- Needed: 4,000 a year, one for each side of an aircraft's parachute bay.
- Job: let a packed fabric parachute slide out downward without catching on the bay's ribbed foam wall, and anchor one end of the elastic cord that throws it out.
- Datum: x along the wall, z up.
- The flat wall is drawn from x = 305 to 440, up to z = 134.5; the mould's draft brings these edges in by about 1 mm at the wall. It has open cells behind it, which reach its rear and top edges and end 2 mm from its front one. Between them stand two foam ribs, nearly 6 mm wide, at x = 350 and 397, and a strip of foam 4 mm high runs along the door.
- The door's inner face closes the bay below, on a line from z = 72 at x = 285 to z = 32 at x = 455.
- Bridle cords enter at the lower front corner, from x = 436 forward and up to z = 40. They must not be pinched or cut.
- Elastic cord: 2 mm thick with a 5 mm knot already tied, anchored at x = 378, z = 85. It pulls upward with about 5 N. There is an open cell behind for the knot.
- The pack needs all the width it can get.

Fabric has to slip past this wall once, without fail, and every millimetre of thickness is taken from the pack. PET sheet of 0.5 mm is smooth, but the foam behind supports it only at the two ribs and along the door. Its rear 41 mm stands free over an open cell: a push of 0.1 N on each 10 mm of that edge bends it by about 0.1 × 41³ / (3 × 3000 × 0.104) = 7 mm, and fabric that gets behind the edge can jam. The shells' designer is therefore asked for a land of foam behind the rear, front and top edges, with the cells behind the liner kept between x = 313 and 432 and below z = 127. The liner then laps the foam by 6.5 mm at the rear and front and by 6 mm at the top, and is glued down all round. Only the 4 mm groove for the tail's servo lead and stiffener still crosses the land, at z = 120, and the sheet bridges it. No liner is glued in until the shells have this land. The liner is a flat outline, so it is laser cut.

The edges lie 1.5 mm inside the bay's drawn outline at front, rear and top, which leaves 0.4 to 0.9 mm at the drafted wall. The lower edge follows the door 0.4 mm above its inner face. At the front it climbs to z = 43, which leaves the bridle's way free. All outer corners have a 5 mm radius, so that no point catches the fabric.

The cord hooks in through a keyhole. The knot passes a 7 mm hole at z = 76, and the cord then slides up a 2.2 mm slit to z = 85. The cord's own pull keeps it at the top, where the 5 mm knot cannot get through.

CAD program (CadQuery, mm):

```python
"""Bay liner. Drawn in side view. The ejector's knot goes through the keyhole and is drawn up its slit."""

import cadquery as cq

FIT = 0.1  # glue line and sliding play
SEAM = 0.4  # gap round hatches and foam covers
CHUTE_BAY = ([(305, 56), (440, 26), (440, 134.5), (305, 134.5)], [(300, 30), (445, 43)])
LINER_T = 0.5
LINER_INSET = 1.5
EJECTOR = (378, 85)
EJECTOR_D = 2
KEYHOLE = (7, 9)
BRIDLE_ENTRY = (436, 444, 50, 20, 40)  # x0, x1, half width, z0, z1
HATCHES = {
    "front": dict(plan=[(635, 64), (860, 64), (1003, 47)], radii=(12, 300, 30), ledge=[(620, 160), (880, 160), (1010, 147)], tongue=(635, -1, 14, 40)),
    "autopilot": dict(plan=[(470, 56), (596, 60)], radii=(12, 16), ledge=[(455, 158), (610, 158)], tongue=(470, -1, 14, 40)),
    "rear": dict(plan=[(305, 28), (400, 34)], radii=(12, 12), ledge=[(295, 154), (415, 156)], tongue=(400, 1, 11, 22)),
    "door": dict(plan=[(300, 34), (450, 48)], radii=(12, 12), ledge=[(285, 72), (455, 32)], tongue=(300, -1, 8, 22)),
}


def ledge_height(name, x):
    line = HATCHES[name]["ledge"]
    (x0, z0), (x1, z1) = next(pair for pair in zip(line, line[1:]) if x <= pair[1][0])
    return z0 + (z1 - z0) * (x - x0) / (x1 - x0)


(x0, _), (x1, _), (_, top), _ = CHUTE_BAY[0]
x0, x1, top, entry = x0 + LINER_INSET, x1 - LINER_INSET, top - LINER_INSET, BRIDLE_ENTRY[0] - 8
(hole, below), (x, z) = KEYHOLE, EJECTOR
liner = (
    cq.Workplane("XY")
    .polyline([(x0, ledge_height("door", x0) + SEAM), (entry, ledge_height("door", entry) + SEAM), (x1, BRIDLE_ENTRY[4] + 3), (x1, top), (x0, top)])
    .close()
    .extrude(LINER_T)
    .edges("|Z")
    .fillet(5)
)
slit_d = EJECTOR_D + 2 * FIT
slit = cq.Workplane("XY").pushPoints([(x, z - below / 2)]).slot2D(below + slit_d, slit_d, 90).extrude(LINER_T)
keyhole = cq.Workplane("XY").pushPoints([(x, z - below)]).circle(hole / 2).extrude(LINER_T)

result = liner.cut(slit).cut(keyhole)
```
